Water entering a small underwater thruster meets its fixed hub first, and this part gives the hub a smooth front. The hub's flat rim is 33 in diameter. Taking that rim as z = 0 and the thruster's axis as centre, two 2.2 mm tapping screws enter the hub at y ±11.5. A 4.2 mm motor cable comes up out of the hub at x -7.5 and must turn and leave sideways towards -x.

The part stays flooded in sea water, carries only the drag of the flow, and comes off when the cable is inspected. Each drone has four thrusters, which makes 160 a year.

I choose half an ellipsoid, 33 mm across to match the hub and 18 mm high, so the flow meets no step. It is printed in PA12 powder: 160 small pieces a year fit into a few batches, and nylon doesn't corrode.

Inside is a cavity 16 mm across and 15 mm high, where the cable can bend. A slot 6 mm wide and 13 mm high leads out towards -x. It is open at the base, so the cone can be lifted off over a connected cable.

The two screw holes are 2.5 mm through a 3 mm floor. Above that they widen to 4.8 mm, which sinks the heads below the curved surface. A wall of 1.3 mm remains between each head's recess and the cavity, enough for a part that carries only drag.

CAD program (FreeCAD, mm):

```python
"""Thruster cone."""

import FreeCAD as App
import Part
from FreeCAD import Vector

RIGHT, LEFT = 1, -1
SIDES = (RIGHT, LEFT)
HUB_D = 33
HUB_Z = (6, 18)
CONE_TIP = 36
CONE_SCREWS = 23
CLEAR = {2.2: 2.5, 2.9: 3.2, 3: 3.4, 4: 4.5}


def rod(x, y, d, start, end):
    """A cylinder along z."""
    return Part.makeCylinder(d / 2, abs(end - start), Vector(x, y, min(start, end)))


def ellipse(radius, height):
    """An upright elliptic face in the XZ plane."""
    curve = Part.Ellipse(Vector(0, 0, height), Vector(-radius, 0, 0), Vector(0, 0, 0))
    return Part.Face(Part.Wire([curve.toShape()]))


length = CONE_TIP - HUB_Z[1]
quarter = Part.Face(Part.makePolygon([
    Vector(0, 0, 0),
    Vector(HUB_D, 0, 0),
    Vector(HUB_D, 0, length + 1),
    Vector(0, 0, length + 1),
    Vector(0, 0, 0),
]))
profile = ellipse(HUB_D / 2, length).cut(ellipse(8, length - 3)).common(quarter)
part = profile.Faces[0].revolve(Vector(0, 0, 0), Vector(0, 0, 1), 360)

for s in SIDES:
    y = s * CONE_SCREWS / 2
    part = part.cut([rod(0, y, CLEAR[2.2], 0, 3), rod(0, y, 4.8, 3, length)])

# way out for the cable
r = 6 / 2
top = 26 / 2
a = Vector(0, r, r - top)
b = Vector(0, r, top - r)
c = Vector(0, -r, top - r)
d = Vector(0, -r, r - top)
slot = Part.Wire([
    Part.LineSegment(a, b).toShape(),
    Part.Arc(b, Vector(0, 0, top), c).toShape(),
    Part.LineSegment(c, d).toShape(),
    Part.Arc(d, Vector(0, 0, -top), a).toShape(),
])
part = part.cut(Part.Face(slot).extrude(Vector(-HUB_D, 0, 0)))

result = part
Part.show(result)
```
